The fixed core of a drone's propeller motor carries the windings and both shaft bearings. Heights are from the mounting face, upward.

- Mounting: a 2.5 mm plate with four 4.5 mm holes on a 35 mm circle, screwed from below.
- Bearings: 8 × 19 × 6 mm, at heights 2 to 8 and 21 to 27. The lower takes 85 N of upward lift; the upper must slide, on a 1 mm spring washer beneath it.
- An 11 mm spacer tube between the bearings needs centring during assembly.
- Stator: 26.05 mm bore, height 11 to 26. Its coils hang down to 7.5 outside radius 22.7.
- The turning ring's lower edge is at 5.
- Three 4 mm leads rise side by side, 28.5 mm from the axis.
- Torque: 2.6 N m peak.
- Dusty and wet; 1,200 a year.

Both bearing seats and the stator's seat must share one axis, so this is a turned part, in 6061-T6, which also draws heat from the windings.

The lower bearing presses into an 18.995 mm seat against a shoulder above it, so lift pushes it home. The upper seat is 19.01 mm and lets its ring slide on the spring washer. Between them the bore narrows to 11.6 mm to centre the spacer tube, with cones that guide it in.

Outside, a 26 mm column takes the bonded stator, which rests on a 29 mm shoulder at height 11. The wall round the upper bearing is 3.5 mm. A 44 mm boss, 8 mm high, gives four M4 threads their full depth and clears the coils by 0.7 mm. At 2.6 N m each screw takes 37 N.

The 68 mm flange is 3 mm thick, 2 mm below the turning ring. A 15 mm notch passes the leads.

The model, in CadQuery:

```python
"""Motor base."""

import cadquery as cq

M4 = 4
LEAD_IN = 0.5
MOTOR_D = 72
MOTOR_PCD = 35
BASE_STEPS = [(68, 3), (44, 8), (29, 11), (26, 27)]  # diameter and height of flange, boss, shoulder and stator seat
BASE_NOTCH_R, BASE_NOTCH_W, BASE_BORE, BASE_GUIDE = 23, 15, 16, 11.6  # the guide centres the distance tube
BEARING_SEAT, SLIDING_SEAT = 18.995, 19.01  # K7 for the lower bearing, which takes the thrust, and H7 for the upper
BEARING_W = 6
BEARING_Z = (2, 21)
WAVE_H = 1
DISTANCE_Z = BEARING_Z[0] + BEARING_W

BASE_H = BASE_STEPS[-1][1]


def base_notch():
    """The way for the phase leads."""
    length = MOTOR_D / 3
    return (
        cq.Workplane("XY", origin=(-BASE_NOTCH_R - length / 2, 0, 0))
        .rect(length, BASE_NOTCH_W)
        .extrude(BASE_H)
        .edges("|Z")
        .fillet(4)
    )


base = cq.Workplane("XY")
for diameter, height in BASE_STEPS:
    base = base.union(cq.Workplane("XY").circle(diameter / 2).extrude(height))
base = base.faces(">Z").edges().chamfer(LEAD_IN)

seat, sliding, shoulder, guide = BEARING_SEAT / 2, SLIDING_SEAT / 2, BASE_BORE / 2, BASE_GUIDE / 2
lower, upper, cone = DISTANCE_Z, BEARING_Z[1] - WAVE_H, shoulder - guide
bore = (
    cq.Workplane("XZ")
    .polyline([
        (0, 0), (seat + LEAD_IN, 0), (seat, LEAD_IN), (seat, lower), (shoulder, lower),
        (guide, lower + cone), (guide, upper - cone), (shoulder, upper), (sliding, upper),
        (sliding, BASE_H - LEAD_IN), (sliding + LEAD_IN, BASE_H), (0, BASE_H),
    ])
    .close()
    .revolve(360, (0, 0, 0), (0, 1, 0))
)
screws = cq.Workplane("XY").polarArray(MOTOR_PCD / 2, 45, 360, 4).circle(M4 / 2).extrude(BASE_H)

result = base.cut(bore).cut(screws).cut(base_notch())
```
